Lower half of a drone's slide-in battery, with the catch that holds it in.
- Datum: centre of the pack's lower face, z up, y toward the plug end, mm. Tunnel: 28.5 wide, 28.3 between side rails up to z=2.5, floor rails at z=−0.05.
- Upper half: meets at z=8, 28 × 80. Its 3.6 bosses reach down to z=7.4 at (±10.9,−36.9) and (10.9,36.9), for 1.7 screws from below.
- Charger board: 25.2 × 12.7 × 1, top at z=8, centred on y=32.35. Its corner at +x, +y is cut away by 5.4 × 5.4, for the screw there.
- Pouch cell: 25 × 57, centred on y=−4.8, underside z=3.1; needs 2.0 below it to swell and must never be pressed.
- Hull floor: z=−4.5 to −3.3. Its catch window is 9.2 wide, y=−21.2 to −17.2. A thumb notch, 18.1 wide, opens rearward from y=−24.9.
- End stops: two ribs at x=−8.3 and −4.8, y=40. A thumb pushes with 50 N.
- 200 battery changes; flame-retardant housing required. 100,000 a year.

Flame-retardant ABS, injection moulded, gives a housing and a spring catch in one piece. The floor is 1.1 mm thick, which leaves the cell its 2.0 mm.

The catch is a tongue 8 mm wide and 19 mm long, in a block that hangs 4.3 mm into the thumb notch. A closed floor behind it keeps the thumb off the cell. The space between them needs a core that slides out to the rear, and that is worth its cost here.

The tongue's tip stops on the floor after 1.45 mm, about 5°. The barb, 15.5 mm from the root, then rises 1.15 mm, and it hooks only 0.8 mm into the hull's floor.

The root is 1.5 mm thick. With the thumb 7 mm from it, the tongue turns as if about a point 7 / 3 = 2.3 mm from the root, by 1.45 / 16.7 = 0.087, and the strain is about 0.087 × 1.5 / 7 = 1.9 %. ABS stands about 2.5 % once, but only 60 % of that, 1.5 %, again and again, so the catch as drawn isn't fit for 200 changes. This half must be moulded in flame-retardant polycarbonate instead, which stands about 4 % once and 2.4 % again and again. The catch still needs a life test.

Three corners have screw wells. Ledges and a back stop hold the charger board.

The model, in CadQuery:

```python
"""Battery lid."""

import cadquery as cq
from math import copysign, radians, tan

WALL, THIN, RIB = 1.2, 1.1, 1.0  # body, small shells, ribs
DRAFT, RIB_DRAFT = 1.5, 0.7
BOSS_D = 3.7
CLEAR_D = 2.0
WELL_D, HEAD_ROOM_D, SPIGOT, GRIP = 5.8, 3.6, 0.6, 1.3  # a sunk screw seat, in which the boss finds its place
BATTERY = (28.0, 80.0, 18.0)
BATTERY_SEAM = 8.0
BATTERY_SCREWS = [(-10.9, -36.9), (10.9, -36.9), (10.9, 36.9)]
LATCH_BLOCK, LATCH_H = [(5, -26.6, 1), (8.8, -29, 1), (8.8, -40, 1)], 4.3
TONGUE_W, TONGUE_ROOT, TONGUE_NOSE, TONGUE_TIP, TONGUE_SUNK = 8.0, -36.5, -25.3, -17.5, 0.45
TONGUE_SLIT = 1.0
TONGUE_T, TONGUE_RISE, TIP_GAP = 1.5, 1.25, 1.45  # at its root; its front steps up over the belly's floor, and its tip stops on the lid
BARB_Y = -21.0
BARB_H = 1.05
GRIP_RIBS, GRIP_RIB = (-34.4, -31.8, -29.2), (7.0, 1.5)  # crescents: chord and bow
CHARGER = (25.2, 12.7, 1.0)
CHARGER_Y = 32.35
POWER_X = 3.0


def lean(height, draft=DRAFT):
    return abs(height) * tan(radians(draft))


def pairs(*places):
    """Each place with its mirror image."""
    return [(side * x, *rest) for x, *rest in places for side in (1, -1)]


def whole(half):
    """A symmetric outline from its right half."""
    return half + [(-x, y, r) for x, y, r in reversed(half) if x]


def outline(corners, inset=0.0):
    """A wire through corners (x, y, radius), listed clockwise, and drawn in by inset."""
    points, moved = [cq.Vector(x, y) for x, y, _ in corners], []
    for k, (point, (_, _, radius)) in enumerate(zip(points, corners)):
        before, after = (point - points[k - 1]).normalized(), (points[(k + 1) % len(points)] - point).normalized()
        inward = cq.Vector(before.y + after.y, -before.x - after.x) * (1 / (1 + before.dot(after)))
        moved.append((point + inward * inset, radius and max(radius + copysign(1, before.cross(after).z) * inset, 0.5)))
    face = cq.Face.makeFromWires(cq.Wire.makePolygon([point for point, _ in reversed(moved)], close=True))
    for point, radius in moved:
        if radius:
            corner = min(face.Vertices(), key=lambda v: (v.Center() - point).Length)
            face = face.fillet2D(radius, [corner])
    return face.outerWire()


def stack(*levels):
    """A solid with straight flanks through outlines, each given as (z, wire)."""
    wires = [wire.moved(cq.Location(cq.Vector(0, 0, z))) for z, wire in levels]
    return cq.Workplane(obj=cq.Solid.makeLoft(wires, True))


def turned(*profile):
    """A solid about z from the points (radius, z) of its flank."""
    return (
        cq.Workplane("XZ")
        .polyline([(0, profile[0][1]), *profile, (0, profile[-1][1])])
        .close()
        .revolve(360, (0, 0, 0), (0, 1, 0))
    )


def rib(width, length, root, tip, radius=0.0, draft=RIB_DRAFT):
    """A drafted block along z, width by length at its tip."""
    grown = lean(tip - root, draft)
    corners = whole([(width / 2, length / 2, radius), (width / 2, -length / 2, radius)])
    return stack((root, outline(corners, -grown)), (tip, outline(corners)))


def screw_seat(face, joint, spigot=SPIGOT, grip=GRIP):
    """Counterbore, clearance hole and the recess for the boss, of a screw that goes in from below."""
    head, seat, recess = HEAD_ROOM_D / 2, joint - grip, BOSS_D / 2 + 0.1
    mouth = [(recess, joint), (recess, joint + spigot - 0.3), (recess + 0.3, joint + spigot)] if spigot else []
    return turned((head + lean(seat - face, RIB_DRAFT), face), (head, seat), (CLEAR_D / 2, seat), (CLEAR_D / 2, joint), *mouth)


def battery_form(end, inset=0.0):
    """Half of the cartridge, from the seam to the level end."""
    x, y, way = BATTERY[0] / 2, BATTERY[1] / 2, copysign(1, end - BATTERY_SEAM)
    corners, edge = whole([(x, y, 1.8), (x, -y, 1.8)]), lean(end - BATTERY_SEAM, RIB_DRAFT)
    bevel = [] if inset else [(end - way * 0.5, outline(corners, edge))]
    return stack((BATTERY_SEAM, outline(corners, inset)), *bevel, (end - way * inset, outline(corners, edge + (inset or 0.5))))


def latch_room():
    """Between the tongue and the lid's closed floor. It opens to the rear, and narrows toward the tongue's tip."""
    rear, front, half = -BATTERY[1] / 2 - 1, TONGUE_TIP + 0.2, TONGUE_W / 2 + TONGUE_SLIT
    root = TONGUE_SUNK + TONGUE_T - LATCH_H
    slope = (-TIP_GAP - root) / (TONGUE_TIP - TONGUE_ROOT)
    wide, shoulder = LATCH_BLOCK[1][0] - WALL - 0.3, LATCH_BLOCK[1][1] - 1
    side = (
        cq.Workplane("YZ")
        .polyline([
            (rear, root + slope * (rear - TONGUE_ROOT)),
            (front, slope * (front - TONGUE_TIP) - TIP_GAP),
            (front, 0),
            (rear, lean(front - rear, 0.6)),
        ])
        .close()
        .extrude(wide + 1, both=True)
    )
    plan = outline(whole([(half - 0.3, front, 0), (half, shoulder + 1.7, 0), (wide, shoulder, 0), (wide + lean(shoulder - rear, 1), rear, 0)]))
    return side.intersect(cq.Workplane().add(plan).toPending().extrude(LATCH_H, both=True))


def latch_tongue():
    """Sunk in its block, with three crescent ribs under the thumb, a round nose, and a front that carries the barb."""
    face, raised, half = TONGUE_SUNK - LATCH_H, TONGUE_RISE - LATCH_H, TONGUE_W / 2
    front = LATCH_BLOCK[0][1]
    tongue = (
        cq.Workplane("YZ")
        .polyline([
            (TONGUE_ROOT, -LATCH_H), (TONGUE_ROOT + 1.5, face), (front - 1, face), (front - 1, raised),
            (BARB_Y, raised), (BARB_Y, raised - BARB_H), (BARB_Y + 0.6, raised - BARB_H),
            (TONGUE_TIP, raised + 0.3), (TONGUE_TIP, -TIP_GAP), (TONGUE_ROOT, -TIP_GAP),
        ])
        .close()
        .extrude(half, both=True)
    )
    nose = (
        cq.Workplane("XY", origin=(0, 0, face))
        .moveTo(-half, front)
        .threePointArc((0, TONGUE_NOSE), (half, front))
        .lineTo(half, front - 1)
        .lineTo(-half, front - 1)
        .close()
        .extrude(raised - face)
    )
    tongue = tongue.union(nose)
    for y in GRIP_RIBS:
        crescent = (
            cq.Workplane("XY", origin=(0, 0, face))
            .moveTo(-GRIP_RIB[0] / 2, y)
            .threePointArc((0, y + GRIP_RIB[1]), (GRIP_RIB[0] / 2, y))
            .close()
            .extrude(-(TONGUE_SUNK - 0.1))
        )
        tongue = tongue.union(crescent)
    return tongue


block, board_z = whole(LATCH_BLOCK), BATTERY_SEAM - CHARGER[2]
board_back, joint = CHARGER_Y - CHARGER[1] / 2, BATTERY_SEAM - SPIGOT

# the board's back stop and ledges
inside = rib(BATTERY[0], RIB, 0, BATTERY_SEAM).translate((0, board_back - 0.7, 0))
for x, y in [*pairs((11.5, board_back + 0.2)), (POWER_X - 1, CHARGER_Y + CHARGER[1] / 2)]:
    inside = inside.union(rib(4, 1.6, 0, board_z).translate((x, y, 0)))
for x, y in BATTERY_SCREWS:
    well = rib(WELL_D + 2, WELL_D + 2, 0, BATTERY_SEAM, WELL_D / 2)
    inside = inside.union(well.translate((x + copysign(1, x), y + copysign(1, y), 0)))
inside = inside.intersect(battery_form(0, THIN / 2))

# the window in which the tongue moves
window = cq.Workplane(origin=(0, TONGUE_ROOT, 0)).box(
    TONGUE_W + 2 * TONGUE_SLIT, TONGUE_TIP - TONGUE_ROOT, 3 * LATCH_H, centered=(True, False, True)
)
latch = stack((-LATCH_H, outline(block, 0.3)), (0.6, outline(block, 0.15))).cut(window).union(latch_tongue())

lid = (
    battery_form(0)
    .union(latch)
    .cut(battery_form(0, THIN))
    .cut(latch_room())
    .union(inside)
)
for x, y in BATTERY_SCREWS:
    lid = lid.cut(screw_seat(0, joint).translate((x, y, 0)))

result = lid
```
